- Closes the battery bay under a toy quadcopter and carries the cell.
- Datum: floor z = 0, centre line x = 0, tail toward +y.
- Bay: its walls end at z 8, 23.2 mm apart outside. The door covers it from y −21.9 to 28.
- Cell: 20 × 32 × 7.5 mm, 8 g, underside at z 4, centred at y −2.5 and pressed down by a soft pad. Its leads and plug lie behind it.
- In front, a ledge with its top at z 4 runs from y −24.4 to −21.9, in a pocket 20.8 mm wide.
- Behind, the frame has an M2 thread at (0, 28.8), in a boss that ends at z 8.
- Toy rules: opened only with a tool, and the fastener must not come loose from the door.
- Stay at least 2 mm off the floor. Hold in a 1 m fall.
- 100,000 a year; moulds in two halves.

The door is a closed polypropylene tray, which gives a little in a fall. Its floor is 0.9 mm thick and its walls 0.85 mm. The inside is at z 4 for the cell and the underside at z 3.1, clear of the floor.

One screw is enough because the front hooks in. A tab 20.2 mm wide and 1.2 mm thick slides on the ledge and overlaps it by 2.3 mm.

The screw has to stay with the door. Its hole is a 1.6 mm bore in a collar 1.2 mm thick. An M2 screw with a neck of 1.4 mm is driven through once. After that the neck turns freely, and the thread can't slip back out. The head sits in a well 4.5 mm across, so it doesn't scrape the floor.

The tray's walls lean 0.6° from the rim, so it leaves a two-half mould.

CAD program (build123d, mm):

```python
"""Battery door."""

import math
from functools import cache
from build123d import *

DRAFT = 1
FINE_DRAFT = 0.6
LEAD_IN = 0.3
CLEAR = 40
COLLAR_BORE = 1.6
RIB_T = 1.1
RIM_Z = 8
BAY_FRONT = -25.5
BAY_REAR = 28
BAY_Z = 4
LEDGE_L = 2.5
LEDGE_END = BAY_FRONT + RIB_T + LEDGE_L
DOOR_BOSS_Y = BAY_REAR + 0.8
DOOR_W, DOOR_T, DOOR_WALL, DOOR_PLAY, DOOR_R, COLLAR_T, WELL_D = 22.8, 0.9, 0.85, 0.2, 2, 1.2, 4.5
TAB_W, TAB_T, TAB_ROOT = 20.2, 1.2, 0.8
FLOOR_UP = (Align.CENTER, Align.CENTER, Align.MIN)


def level(z):
    return Plane.XY.offset(z)


def upward(face):
    return face if face.normal_at().Z > 0 else -face


def drafted(face, plane, height, angle=DRAFT):
    """A prism from the plane, up or down, that narrows by the draft."""
    placed = plane * face
    if any(edge.geom_type != GeomType.LINE for edge in face.edges()):
        return Solid.extrude_taper(placed if height > 0 else -placed, plane.z_dir * height, angle)
    prism = Solid.extrude(placed, plane.z_dir * height)
    return prism.draft([f for f in prism.faces() if abs(f.normal_at().dot(plane.z_dir)) < 0.5], plane, math.copysign(angle, height))


def slab(width, y0, y1, radius=0):
    """A rectangle on the centre line."""
    with BuildSketch() as face:
        with Locations((0, (y0 + y1) / 2)):
            RectangleRounded(width, y1 - y0, radius) if radius else Rectangle(width, y1 - y0)
    return face.face()


def door_room():
    """The inside of the tray, which is open in front, toward the frame's ledge."""
    with BuildSketch() as room:
        add(slab(DOOR_W - 2 * DOOR_WALL, BAY_FRONT - CLEAR, BAY_REAR - DOOR_WALL, DOOR_R - DOOR_WALL))
        with Locations((0, DOOR_BOSS_Y)):
            Circle(WELL_D / 2 + DOOR_WALL, mode=Mode.SUBTRACT)
    return drafted(upward(room.face()), level(RIM_Z), BAY_Z - RIM_Z, FINE_DRAFT)


@cache
def make_battery_door():
    front, underside = LEDGE_END + DOOR_PLAY, BAY_Z - DOOR_T
    with BuildSketch() as plan:
        add(slab(DOOR_W, front, BAY_REAR))
        fillet(plan.vertices().group_by(Axis.Y)[-1], DOOR_R)
        with Locations((0, DOOR_BOSS_Y)):
            Circle(WELL_D / 2 + DOOR_WALL)
    with BuildPart() as door:
        add(drafted(upward(plan.face()), level(RIM_Z), underside - RIM_Z, FINE_DRAFT))
        add(door_room(), mode=Mode.SUBTRACT)
        # the tab that slides onto the frame's ledge
        with BuildSketch(level(BAY_Z)) as tab:
            add(slab(TAB_W, BAY_FRONT + RIB_T + DOOR_PLAY, front + TAB_ROOT))
            chamfer(tab.vertices().group_by(Axis.Y)[0], 2 * LEAD_IN)
        extrude(amount=TAB_T)
        chamfer(door.edges().group_by(Axis.Y)[0].sort_by(Axis.Z)[0], LEAD_IN)
        # the well for the screw's head, under the collar that keeps the screw
        with Locations((0, DOOR_BOSS_Y, underside)):
            Cone(WELL_D / 2, WELL_D / 2 - 0.1, RIM_Z - COLLAR_T - underside, align=FLOOR_UP, mode=Mode.SUBTRACT)
            Cylinder(COLLAR_BORE / 2, RIM_Z, align=FLOOR_UP, mode=Mode.SUBTRACT)
    return door.part


result = make_battery_door()
```
